Where a copper cooling tube, 10 mm outside and 8 mm inside, meets the wall of a pump's cover, a fitting must carry the water through and offer a G3/8 male thread outside, on which pipes are tightened and undone on site without twisting the tube. The wall is 12 mm thick and has a 17 mm hole, widened from outside to 19.8 mm over 2.7 mm for an O-ring of 16 x 2 mm; inside, a flat wall 11.1 mm from the hole's axis stands beside the seat, at least 8 mm high. Water comes at up to 6 bar, vacuum and hot PFPE oil lie inside and air outside, and 3,200 fittings are needed a year.

The tube is soft, so the fitting itself has to take the spanner's torque. Its inner end is a 22 mm square head, 8 mm high. One flat lies 0.1 mm from the cover's inner wall, so the fitting can hardly turn.

The stem is 16.66 mm in diameter and plain through the wall, which gives the O-ring a smooth seat. The ring's space there is (19.8 − 16.66) / 2 = 1.57 mm, so the 2 mm cord is squeezed by 21%. Outside, 15 mm of thread takes a lock nut and then the pipe's fitting.

The tube sits in a 10.1 mm socket, 14 mm deep, with 0.05 mm all round for the braze. It stops on a shoulder where the bore narrows to 8 mm, the same as the tube's own. The socket ends 6 mm before the thread begins, so the threaded part keeps its full wall.

Brass C360 cuts freely and brazes to copper. Sawn from 22 mm square bar, the head needs no milling; only stem, thread and bores are machined.

The model, in CadQuery:

```python
"""Coil end. Its square head takes the torque of the fittings; its stem is plain through wall and O-ring, and ends in a G3/8 male thread."""

import cadquery as cq

G3_8 = (16.66, 1.337)
PORT_WALL = 12
BRAZE_GAP = 0.1
COIL_D = 10
COIL_SOCKET = 6
TUBE_WALL = 1
COIL_HEAD = 22
COIL_HEAD_H = 8
STUB_LENGTH = 15

COIL_END_TOP, COIL_END_SOCKET = -PORT_WALL - COIL_HEAD_H, COIL_D + BRAZE_GAP

end = (
    cq.Workplane("XY", origin=(0, 0, COIL_END_TOP))
    .rect(COIL_HEAD, COIL_HEAD)
    .extrude(COIL_HEAD_H)
    .faces(">Z")
    .workplane()
    .circle(G3_8[0] / 2)
    .extrude(PORT_WALL + STUB_LENGTH)
    .faces(">Z")
    .edges()
    .chamfer(1)
    .faces(">Z")
    .workplane()
    .hole(COIL_D - 2 * TUBE_WALL, STUB_LENGTH + COIL_SOCKET)
    .faces("<Z")
    .workplane()
    .hole(COIL_END_SOCKET, -COIL_END_TOP - COIL_SOCKET)
)

result = end
```
